At the bottom of a cart's steering column a flat steel arm, 5 mm thick, swings the tie rods. It needs a hub to hold it on the column.

The column is a 19.96 mm steel tube. It comes out of a plastic bush with a 28 mm flange and ends 23.5 mm below that flange. The arm must lie directly under the flange with 0.2 mm of play, and it has a 26.3 mm hole for the hub. A 6 mm spring pin, 30 mm long, crosses hub and column 15.5 mm below the flange, square to the arm's length.

The joint carries 60 N·m either way and also stops the column from being pulled upward. Ground clearance is short here: nothing may reach more than 28 mm below the flange or exceed 40 mm in diameter. Build rate is five a year.

The hub has to pass 60 N·m from a pin to a thin arm in very little height. I turn it from S355 bar, which welds well; free-cutting steel would not.

A spigot 26 mm in diameter and 5 mm long enters the arm's hole, and the arm rests on the shoulder below, where the hub is 30 mm across. Spigot and arm end flush, so together they run against the bush's flange and stop the column from rising. The weld, a 3 mm fillet, runs round the hub under the arm, since a bead on top would strike the flange. Below the shoulder 18.3 mm remain, ending level with the column.

The 30 mm diameter matches the pin's length and leaves a 5 mm wall. The pin presses on it with 60 / 0.025 = 2.4 kN a side, or 80 MPa. The 20 mm bore is reamed and the pin hole drilled after the arm is welded on, since the weld would distort both. The hub is powder-coated with the bore, the pin hole and the face under the flange masked: a coat of 0.08 mm would close the bore to 19.84 mm, and the column would not enter.

CAD program (CadQuery, mm):

```python
"""Drop hub. The drop arm lies on its shoulder, z = 0."""

import cadquery as cq

PLATE_T = 5
END_PLAY = 0.2
COLUMN_D = 20
COLUMN_END = 521
HEAD_END = 494.5
HEAD_FLANGE_T = 3
DROP_AT = HEAD_END + HEAD_FLANGE_T + END_PLAY
DROP_HUB_D, DROP_SPIGOT_D, DROP_PIN_AT, DROP_PIN_D = 30, 26, 513, 6


def revolved(*profile):
    """A round piece about z, from the (radius, z) corners of its section."""
    return cq.Workplane("XZ").polyline(profile).close().revolve(360, (0, 0, 0), (0, 1, 0))


DROP_HUB_L = COLUMN_END - DROP_AT - PLATE_T

r, big, small = COLUMN_D / 2, DROP_HUB_D / 2, DROP_SPIGOT_D / 2
hub = revolved((r, -DROP_HUB_L), (big - 0.8, -DROP_HUB_L), (big, 0.8 - DROP_HUB_L), (big, 0), (small, 0), (small, PLATE_T), (r, PLATE_T))
pin = (
    cq.Workplane("YZ", origin=(0, 0, DROP_AT + PLATE_T - DROP_PIN_AT))
    .circle(DROP_PIN_D / 2)
    .extrude(DROP_HUB_D, both=True)
)

result = hub.cut(pin)
```
